- Forms a left and a right leg of a drone's landing gear, and springs to soften the landing.
- Datum: midway between the two skids, at the height of their axes. The skids run fore and aft, 650 mm apart.
- Top: two level M4 cross bolts, 64 mm to either side, 308.5 mm up and 37.9 mm nearer the aircraft's middle than the feet. They pass through a channel 15.3 mm wide.
- Feet: sockets of 15.2 mm bore and 20 mm depth. Their floors lie 9 mm from the skids' axes; they lean 12° inward and 7° toward the aircraft's middle.
- A payload hangs between the legs: keep free a width of 300 mm from 40 mm below the bolts down.
- Hard landing: 11 J through both feet; with one skid first, an estimated 610 N on one foot.
- Wet grass, grit. 400 a year.

The part is a spring, so strength counts before stiffness. Channel and sockets ask for 15 mm tube; I take a 0.8 mm wall in 42CrMo4. It is rolled soft, cross-drilled, then hardened to 48 HRC in a fixture and painted. It then yields near 1400 MPa.

One bow makes both legs, and so the bending moment runs on between the bolts with no joint in it. From foot to bolt the lever is 325 − 64 = 261 mm. With 610 N on one foot and a section modulus of 120 mm³ that gives 1320 MPa. The margin is small, and a drop test must confirm it.

Straight shanks follow the sockets' 12°, and large bends of 230 mm radius lead into a level top 145 mm long. The bolts at ±64 mm thus pass straight tube. Their 4.1 mm holes lie level, near the neutral line of the bending, where they cost little strength. The whole bow lies in one plane and leans by 7°.

The part in FreeCAD (millimetres):

```python
"""Leg arch. A left and a right leg in one, standing on the two skids' axes."""

import math
import FreeCAD as App
import Part
from FreeCAD import Vector


def sind(angle):
    return math.sin(math.radians(angle))


def cosd(angle):
    return math.cos(math.radians(angle))


ARM_Z = 390
FLOOR = -56
DECK_T = 2.5
BELLY_Z = FLOOR - DECK_T
TRACK = 650
LEG_WALL = 0.8
FOAM_D = 22
SKID_Z = FOAM_D / 2
LEG_D, LEG_RAKE, LEG_LEAN, LEG_BEND = 15, 12, 7, 230
TEE_FLOOR = 9
ARCH_DROP, CROSS_HOLE, CROSS_X = 12, 4.1, 64
LEG_RISE = (ARM_Z + BELLY_Z - ARCH_DROP - SKID_Z) / cosd(LEG_LEAN)
LEG_SHANK = (LEG_RISE - LEG_BEND * (1 - sind(LEG_RAKE))) / cosd(LEG_RAKE)
LEG_TOP = TRACK - 2 * (LEG_SHANK * sind(LEG_RAKE) + LEG_BEND * cosd(LEG_RAKE))
ARCH_HOLES = [App.Placement(Vector(side * CROSS_X, 0, LEG_RISE), App.Rotation(Vector(1, 0, 0), 90 - LEG_LEAN)) for side in (1, -1)]  # along z of these places; they lie level once the bow leans

foot = Vector(sind(LEG_RAKE), 0, cosd(LEG_RAKE))
start = Vector(-TRACK / 2, 0, 0) + foot * TEE_FLOOR
knee = Vector(-TRACK / 2, 0, 0) + foot * LEG_SHANK
half_bend = (90 - LEG_RAKE) / 2
middle = Vector(-LEG_TOP / 2 - LEG_BEND * sind(half_bend), 0, LEG_RISE - LEG_BEND * (1 - cosd(half_bend)))
crown = Vector(-LEG_TOP / 2, 0, LEG_RISE)


def across(point):
    """The same point on the right leg."""
    return Vector(-point.x, point.y, point.z)


shank = Part.LineSegment(start, knee)
rise = Part.Arc(knee, middle, crown)
top = Part.LineSegment(crown, across(crown))
fall = Part.Arc(across(crown), across(middle), across(knee))
end = Part.LineSegment(across(knee), across(start))
path = Part.Wire([curve.toShape() for curve in (shank, rise, top, fall, end)])


def bar(radius):
    """A round bar along the path."""
    profile = Part.Wire([Part.makeCircle(radius)])
    turn = App.Rotation(Vector(0, 1, 0), LEG_RAKE) * App.Rotation(Vector(0, 0, 1), 90)
    profile.Placement = App.Placement(start, turn)
    return path.makePipeShell([profile], True, False)


arch = bar(LEG_D / 2).cut(bar(LEG_D / 2 - LEG_WALL))
for place in ARCH_HOLES:
    hole = Part.makeCylinder(CROSS_HOLE / 2, 2 * LEG_D, Vector(0, 0, -LEG_D))
    arch = arch.cut(hole.transformed(place.toMatrix()))

result = arch
Part.show(result)
```
